This body takes water into a small control valve at up to 16 bar (24 bar on test, -10 to 120 °C) and leads it to a pressure regulator; 100,000 are needed a year. Measured from the joint plane and the regulator's axis, with x toward the inlet, it carries a G3/4 flat-gasket union end centred at x 25.55, z -14.75 and pointing 30° below the joint plane, a guide 17.95 mm across and 3 mm thick standing at z -10 under an SB 18 snap ring, and a seat cup 11.02 mm across from z -23 to -18. The upper body brings four M4 x 8 screws on a 32 mm square, 5 mm of each in its own thread, two 2 mm dowels at (11.5, -18) and (-11.5, 18) standing out 2 mm, a 1.6 mm pressure hole at x -23.5 that must reach the diaphragm's underside, and a diaphragm that rolls on a 32 mm wall and whose backing plate reaches z -4.5.

Pressure-tight brass at 100,000 a year points to a hot forging in CW617N, parted on its plane of symmetry with 3° of draft. The bores step down from the joint face, 32, 18, 13 and 11 mm, so one chucking cuts every regulator seat true to the axis. The cup is pressed 0.02 mm tight over 3 mm.

Water enters by a straight 8 mm drilling at z -15, square to the axis and reached through the port's mouth. The pressure hole dips 35° and meets a 1.6 mm well at x -11.1, which opens in the room's floor at z -4.6.

The wall under the diaphragm's room is 2.0 mm at its thinnest. Hoop stress there is 2.4 × 16 / 2.0 = 19 MPa on test; bending comes on top, so the shell test must confirm it. Spot faces leave 3 mm under the screw heads, which gives the screws their 5 mm of thread.

CAD program (build123d, mm):

```python
"""Lower body."""

from functools import cache
from math import hypot, radians, tan
from build123d import *

TILT, NECK_X, LENGTH, PIPE_Z = 30, 3, 65, 25
PORT_D = 26.44
PORT_CHAMFER = 1.2
PORT_BORE, PORT_DEPTH, PORT_CONE = 18.5, 7, 20
PORT_BOSS_R, PORT_BOSS_L = 14.5, 5.3
FLANGE, FLANGE_END, FLANGE_CORNER = 20.5, 20.3, 4.5  # half widths across and along the pipe
DRAFT, BLEND, SMALL_BLEND, EDGE = 3, 2, 1.5, 0.8
ARM_R, EAR_X, EAR_D, EAR_L = 9.5, -23.5, 7.5, 8
SCREW_SQUARE = 32
SCREW_HOLE = 4.5
SPOT_D = 7.7
SPOT_Z = -3
PASSAGE_D, PASSAGE_Z, PASSAGE_END, SENSE_D, ROOM_R = 8, 15, 4.5, 1.6, 16
DOWEL_D = 2
DOWEL_X = 11.5
DOWEL_Y = 18
DOWEL_HOLE = 2.3
BEAD_R = 18
BOWL_R, BOWL_Z, BOWL_ROUND, INLET_ARM_Z, INLET_ARM_L = 12, -26.8, 11.5, -12.5, 28
FOOT_D, FOOT_X, FOOT_Z, EAR_Z = 14, -6.5, -21, -14.5  # from the middle of the pipe
ROOM_Z, GUIDE_D, GUIDE_Z, INLET_D, INLET_Z = -4.6, 18, -10, 13, -19.2
CARRIER_D, CARRIER_Z, CARRIER_GRIP, WELL_X, WELL_Z, SENSE_L, SENSE_DIP = 11, -23, 3, -11.1, -9.5, 14.8, 35
CIRCLIP_GROOVE = 1.3
CLAMP_EDGE = 1
GUIDE_H = 3
GUIDE_CLIP_D = 18.9
PLAY = 0.05
LEAD_IN = 0.3
GUIDE_TOP = GUIDE_Z + GUIDE_H
VALVE = Pos(NECK_X, 0, PIPE_Z) * Rot(0, -TILT, 0)
PIPE = VALVE.inverse() * Pos(0, 0, PIPE_Z)
OUTLET, INLET = (Plane(PIPE * Plane((side * LENGTH / 2, 0, 0), (0, 0, 1), (side, 0, 0)).location) for side in (-1, 1))
SCREWS = [(x * SCREW_SQUARE / 2, y * SCREW_SQUARE / 2) for x, y in ((-1, -1), (1, -1), (1, 1), (-1, 1))]
DOWELS = [(side * DOWEL_X, -side * DOWEL_Y) for side in (-1, 1)]


def slope(degrees):
    return tan(radians(degrees))


def land(d, z0, z1, first=0, last=0):
    """Corners of a diameter from z0 up to z1 with its chamfers, which are negative in a bore."""
    r = d / 2
    return [(r - first, z0)] * bool(first) + [(r, z0 + abs(first)), (r, z1 - abs(last))] + [(r - last, z1)] * bool(last)


PORT_INSIDE = [(0, -PORT_DEPTH - PORT_BORE / 2 * slope(PORT_CONE)), *land(PORT_BORE, -PORT_DEPTH, 0)]
PORT_OUTSIDE = land(PORT_D, -PORT_DEPTH, 0, last=PORT_CHAMFER)
LOWER_INSIDE = [*land(CARRIER_D, CARRIER_Z, CARRIER_Z + CARRIER_GRIP), *land(INLET_D, INLET_Z, GUIDE_Z), *land(GUIDE_D, GUIDE_Z, ROOM_Z, last=-LEAD_IN),
                (ROOM_R - 2, ROOM_Z), (ROOM_R, ROOM_Z + 1.4), (ROOM_R, 0, CLAMP_EDGE), (BEAD_R, 0)]
GUIDE_CLIP_GROOVE = [(GUIDE_D / 2, GUIDE_TOP - 2 * LEAD_IN), (GUIDE_D / 2 + LEAD_IN, GUIDE_TOP), *land(GUIDE_CLIP_D, GUIDE_TOP, GUIDE_TOP + CIRCLIP_GROOVE)]


def turned(corners, at=Plane.XY):
    """The solid of a closed profile about the z axis of a plane."""
    with BuildPart() as solid:
        with BuildSketch(Plane.XZ) as section:
            Polygon(*[corner[:2] for corner in corners], align=None)
            for r, z, radius in (corner for corner in corners if len(corner) == 3):
                fillet(section.vertices().sort_by_distance((r, z))[0], radius)
        revolve(axis=Axis.Z)
    return at * solid.part


def core(profile, at=Plane.XY):
    """The solid between an open profile and its axis."""
    ends = [(0, z) for r, z in (profile[-1], profile[0]) if r]
    return turned(profile + ends, at)


def blend(body, feature, radius=BLEND):
    """Adds a feature to a forging, with a fillet all round its root."""
    before = body.part
    add(feature)
    fillet(new_edges(before, feature, combined=body.part), radius)


def flange_outline():
    """The flange as the front die forms it, running on past the parting."""
    with BuildSketch() as outline:
        wide = FLANGE_END + 2 * FLANGE * slope(DRAFT)
        Polygon((-FLANGE_END, -FLANGE), (FLANGE_END, -FLANGE), (wide, FLANGE), (-wide, FLANGE), align=None)
        fillet(outline.vertices().group_by(Axis.Y)[0], FLANGE_CORNER)
    return outline.sketch


def across(side, z):
    """The plane of an arm or passage that leaves the regulator's axis toward a port."""
    return Plane((0, 0, z), (0, 0, 1), (side, 0, 0))


def arm(side, z, length):
    return turned([(0, 0), (ARM_R, 0), (ARM_R, length, 5), (0, length)], across(side, z))


def port_boss(port):
    back = PORT_BOSS_R / 2
    return turned([(0, 2), (PORT_BOSS_R, 2), (PORT_BOSS_R, -PORT_BOSS_L), (back, -PORT_BOSS_L - back), (0, -PORT_BOSS_L - back)], port)


def ear(z, height):
    """The lug that carries the sensing passage across the joint."""
    with BuildPart() as lug:
        with BuildSketch(Plane.XY.offset(z)):
            with Locations((EAR_X + EAR_L / 2, 0)):
                SlotCenterToCenter(EAR_L, EAR_D)
        extrude(amount=height)
    return lug.part


def machine_port(port):
    add(turned([*PORT_OUTSIDE, (0, 0), (0, PORT_DEPTH), (PORT_BOSS_R + 1, PORT_DEPTH), (PORT_BOSS_R + 1, -PORT_DEPTH)], port), mode=Mode.SUBTRACT)
    add(core(PORT_INSIDE, port), mode=Mode.SUBTRACT)


@cache
def lower_forging():
    """The lower body's forged form, running on past the faces that are machined."""
    with BuildPart() as lug:
        add(ear(4, -20))
        split(bisect_by=Plane(PIPE).offset(EAR_Z))
        fillet(lug.faces().filter_by(Plane(PIPE)).edges(), 3)
    with BuildPart() as body:
        extrude(flange_outline(), 30, both=True)
        split(bisect_by=Plane.XZ)
        mirror(about=Plane.XZ)
        fillet(body.edges().filter_by(Axis.Z).filter_by_position(Axis.Y, -1, 1), 20)
        underside = [(30, -2.9), (19, -3.5, 3), (BOWL_R, -8.5, 3)]
        bowl = [(0, 10), (30, 10), *underside, (BOWL_R, BOWL_Z, BOWL_ROUND), (0, BOWL_Z)]
        add(turned(bowl, Plane.XY.rotated((0, 0, 90))), mode=Mode.INTERSECT)
        rim = body.edges().filter_by_position(Axis.Z, -4, -2)
        fillet([edge for edge in rim if all(hypot(v.X, v.Y) > FLANGE_END for v in edge.vertices())], EDGE)
        blend(body, turned([(0, FOOT_Z), (FOOT_D / 2, FOOT_Z + 0.4, 1), (FOOT_D / 2, -6), (0, -6)], Plane(PIPE * Pos(FOOT_X, 0, 0))))
        blend(body, lug.part)
        blend(body, arm(1, INLET_ARM_Z, INLET_ARM_L))
        blend(body, port_boss(INLET), SMALL_BLEND)
    return body.part


with BuildPart() as body:
    add(lower_forging())
    split(bisect_by=Plane.XY, keep=Keep.BOTTOM)
    machine_port(INLET)
    add(core(LOWER_INSIDE + [(BEAD_R, 1)]), mode=Mode.SUBTRACT)
    add(core(GUIDE_CLIP_GROOVE), mode=Mode.SUBTRACT)
    add(core(land(PASSAGE_D, PASSAGE_END, LENGTH / 2), across(1, -PASSAGE_Z)), mode=Mode.SUBTRACT)
    with Locations(*DOWELS):
        Hole(DOWEL_D / 2 + PLAY, DOWEL_HOLE)
    with Locations((WELL_X, 0)):  # under the plate, clear of the fold
        Hole(SENSE_D / 2, -WELL_Z)
    with Locations(Plane((EAR_X, 0, 0), z_dir=(-1, 0, slope(SENSE_DIP)))):  # outlet pressure to the spring side of the diaphragm
        Hole(SENSE_D / 2, SENSE_L)
    with Locations(*[Plane((x, y, SPOT_Z), z_dir=(0, 0, -1)) for x, y in SCREWS]):
        Hole(SCREW_HOLE / 2, -SPOT_Z)
        Cylinder(SPOT_D / 2, 3, align=(Align.CENTER, Align.CENTER, Align.MIN), mode=Mode.SUBTRACT)

result = body.part
```
